- A wear face between a carriage and its curved track on an underwater robot. One sits above the track and one below it, on each carriage.
- Above: it faces a toothed arc of hard-anodised aluminium. Screw heads in that arc reach out to radius 424.7 mm; the tooth tips are at 438 mm.
- Below: it faces a rail that is flat from radius 399 mm. Posts begin at 410 mm.
- The running gap is 0.3 mm, and 1.8 mm is free between carriage and track.
- Load: up to 7 kN, standing still. While the carriage moves, only its own weight.
- Sea water, no grease.
- 8 a year; one shape for both places is preferred.

With 1.8 mm free and a 0.3 mm gap, the pad is 1.5 mm thick. That is too thin for screws, so it is glued on.

The track leaves at least 11 mm of width in both places. A sector from radius 425 to 436 mm just misses the screw heads above. Moved 27.5 mm inward, the same piece ends at about 408.5 mm and misses the posts below. Over such a short arc the difference in curvature doesn't matter.

It spans 10.4 degrees, or 78 mm. Not all of it bears: part lies over tooth gaps above, and part over the rail's bevel below. With about 700 mm2 in contact, 7 kN makes 10 MPa. Phenolic laminate takes that easily, hardly swells in water and slides dry on anodised aluminium. It is milled from sheet and needs no finish.

The model, in FreeCAD:

```python
"""Slide pad."""

import math

import FreeCAD as App
import Part
from FreeCAD import Vector

PAD_T = 1.5
PAD_IN = 425
PAD_OUT = 436
PAD_SPAN = 5.2


def polar(r, angle):
    return Vector(r * math.cos(math.radians(angle)), r * math.sin(math.radians(angle)), 0)


def sector(r0, r1, a0, a1):
    edges = [
        Part.Arc(polar(r1, a0), polar(r1, (a0 + a1) / 2), polar(r1, a1)).toShape(),
        Part.LineSegment(polar(r1, a1), polar(r0, a1)).toShape(),
        Part.Arc(polar(r0, a1), polar(r0, (a0 + a1) / 2), polar(r0, a0)).toShape(),
        Part.LineSegment(polar(r0, a0), polar(r1, a0)).toShape(),
    ]
    return Part.Face(Part.Wire(edges))


def pad_outline():
    return sector(PAD_IN, PAD_OUT, -PAD_SPAN, PAD_SPAN)


pad = pad_outline().extrude(Vector(0, 0, PAD_T))

result = pad
Part.show(result)
```
